The driven wheels of a small pipe crawler need a rigid hub under a thin rubber tyre, 80 a year. Distances run outward along the axle from the robot's middle: the 5 mm shaft ends in a 4 mm square from 26.7 to 28.6 with an M2.5 thread in its end, a 7 mm shim gives a stop at 27, an 8 mm washer clamps from outside at 29, and the tyre's inner face is a sphere of 32.5 mm radius about the robot's middle, from 22.5 to 29. Behind the wheel stands a fixed disc, 33 mm across up to 24 and tapering to 28 mm at 26.5; the wheel takes 0.8 N m at peak and 28 N from the pipe wall.

The hub has to pass torque from a small square to a domed tyre while reaching back over a fixed disc. A turned dish in 6061-T6 does this. Its shell is 1.5 mm thick and concentric with the tyre's sphere, so it clears the disc's 33 mm edge by 1.9 mm. The gap is least at the flat floor, which stands 0.5 mm off the disc's end face.

The floor is 2 mm thick, from 27 to 29. The shaft ends 0.4 mm short of its outer face, so the washer clamps the dish against the shim and not against the shaft.

The 4 mm square is broached right through. It bears on the shaft over 1.6 mm, on flats that the 5 mm round leaves only 3 mm wide. If one wheel takes the whole 0.8 N m, the peak pressure is 3 × 800 / (1.6 × 3²) = 167 MPa, which this alloy carries.

CAD program (CadQuery, mm):

```python
"""Wheel dish."""

from math import sqrt
import cadquery as cq

RIM_X = 22.5
DOME_R = 34
TYRE_T = 1.5
DISH_T = 1.5
HUB_X = 29                       # outer face of the dish
DISH_FLOOR_X = 27                # inner face, behind a shim
SQUARE = 4                       # drives the wheel


def on_dome(r, x):
    return sqrt(r ** 2 - x ** 2), x


DISH_OUT, DISH_IN = DOME_R - TYRE_T, DOME_R - TYRE_T - DISH_T


dish = (
    cq.Workplane("XZ")
    .moveTo(0, DISH_FLOOR_X)
    .lineTo(*on_dome(DISH_IN, DISH_FLOOR_X))
    .threePointArc(on_dome(DISH_IN, (DISH_FLOOR_X + RIM_X) / 2), on_dome(DISH_IN, RIM_X))
    .lineTo(*on_dome(DISH_OUT, RIM_X))
    .threePointArc(on_dome(DISH_OUT, (RIM_X + HUB_X) / 2), on_dome(DISH_OUT, HUB_X))
    .lineTo(0, HUB_X)
    .close()
    .revolve(360, (0, 0), (0, 1))
    .cut(cq.Workplane("XY").box(SQUARE, SQUARE, 2 * DOME_R))
)

result = dish
```
